This plate closes the centre frame of a spraying drone from above and must leave an opening to lift out a 98 x 62 mm controller shelf. From its centre, M4 bolts of six arms' clamps pass at 115 and 178 mm radius, 24 mm either side of headings 0, 60 to 300 degrees; 28 mm leg posts take M5 screws at (±125, ±125); side panels 2 mm thick enter by 12 mm tabs at 173.5 mm radius on headings 30, 90 to 330, 60 mm apart, shifted 16 mm from the nearest leg except at 90 and 270. A battery tray takes M3 screws at (±100, ±58) and (±42, ±92) around an 8 mm wide gasket, four 16 mm power sockets sit at x ±13 and ±39, y -148, and a mast stands at (81, -140) on M3 screws 18 mm apart, its 8 mm lead grommet at (103, -122); a long arm's clamps push up with 2.0 kN and down with 1.9 kN, in farm spray, on 100 aircraft a year.

The plate takes kilonewton clamp forces and M3 threads, so it is 3 mm 7075-T6 sheet. That gives six pitches of thread for the tray screws, which go in from above with no nuts to reach.

All edges are flat profiles, so a water jet cuts them in one pass, without the fine cracks that a laser's heat leaves in the edges of 7075; the tray holes are then drilled and tapped in a jig and the plate is anodised.

The outline is twelve-sided, 370 mm across the arm faces and 356 across the panel faces. That covers the outer clamps and panels, but a 28 mm leg post would overhang it, so each post gets an ear of 17 mm radius.

The opening is a 140 x 180 mm slot with full round ends. It passes the shelf flat, has no sharp corners to crack from, and leaves room for the gasket inside the ring of tray screws. Panel slots are 0.25 mm oversize.

CAD program (build123d, mm):

```python
"""Top plate."""

import math
from functools import cache
from build123d import *

ARM_ANGLES = (0, 60, 120, 180, 240, 300)
CLEAR = {2.5: 2.9, 3: 3.4, 4: 4.5, 5: 5.5}  # clearance holes, ISO 273 medium
PLATE_T = 3
FRAME_ARM_FACE, FRAME_SIDE_FACE = 185, 178
HATCH_W, HATCH_L = 140, 180  # opening in the top plate
CLAMP_BOLT_Y = 24
ROOT_CLAMPS_R = (115, 178)
PANEL_T, PANEL_R, PANEL_END, PANEL_POST_END, TAB_W, TAB_X = 2, 172.5, 63, 31, 12, 30
MAST_AT, MAST_SCREW_X, MAST_LEAD_AT, MAST_LEAD_HOLE = (81, -140), 9, (103, -122), 8
TRAY_SCREWS = [(i * x, j * y) for x, y in ((100, 58), (42, 92)) for i in (-1, 1) for j in (-1, 1)]
PLUG_XS, PLUG_Y, PLUG_HOLE = (-39, -13, 13, 39), -148, 16  # plus and minus of one pack, then of the other
LEG_XY, LEG_ANGLES = 125, (45, 135, 225, 315)
LEG_R = LEG_XY * math.sqrt(2)
POST_EAR_R = 17


def polar(r, angle, across=0):
    """The point r along the heading angle and across to its left."""
    c, s = math.cos(math.radians(angle)), math.sin(math.radians(angle))
    return r * c - across * s, r * s + across * c


CLAMP_BOLTS = [polar(r, a, y) for a in ARM_ANGLES for r in ROOT_CLAMPS_R for y in (-CLAMP_BOLT_Y, CLAMP_BOLT_Y)]
LEGS = [polar(LEG_R, a) for a in LEG_ANGLES]
PANEL_SHIFT = (PANEL_END - PANEL_POST_END) / 2
PANELS = {30: -PANEL_SHIFT, 90: 0, 150: PANEL_SHIFT, 210: -PANEL_SHIFT, 270: 0, 330: PANEL_SHIFT}  # heading: shift away from the leg


def frame_sketch():
    """Outline, leg ears, clamp holes, slots for the panels."""
    with BuildSketch() as plate:
        RegularPolygon(FRAME_SIDE_FACE, 6, major_radius=False)
        RegularPolygon(FRAME_ARM_FACE, 6, major_radius=False, rotation=30, mode=Mode.INTERSECT)
        with Locations(*LEGS):
            Circle(POST_EAR_R)
        with Locations(*CLAMP_BOLTS):
            Circle(CLEAR[4] / 2, mode=Mode.SUBTRACT)
        for angle, shift in PANELS.items():
            with Locations(*[polar(PANEL_R + PANEL_T / 2, angle, shift + x) for x in (-TAB_X, TAB_X)]):
                Rectangle(PANEL_T + 0.25, TAB_W + 0.25, rotation=angle, mode=Mode.SUBTRACT)
    return plate.sketch


@cache
def make_top_plate():
    mast_screws = [(MAST_AT[0] + x, MAST_AT[1]) for x in (-MAST_SCREW_X, MAST_SCREW_X)]
    with BuildPart() as plate:
        extrude(frame_sketch(), PLATE_T)
        for points, d in ((LEGS, CLEAR[5]), (TRAY_SCREWS, 3), ([(x, PLUG_Y) for x in PLUG_XS], PLUG_HOLE + 0.3), (mast_screws, CLEAR[3]), ([MAST_LEAD_AT], MAST_LEAD_HOLE)):
            with Locations(*points):
                Hole(d / 2)
        with BuildSketch():
            SlotOverall(HATCH_L, HATCH_W, rotation=90)
        extrude(amount=PLATE_T, mode=Mode.SUBTRACT)
    return plate.part


result = make_top_plate()
```
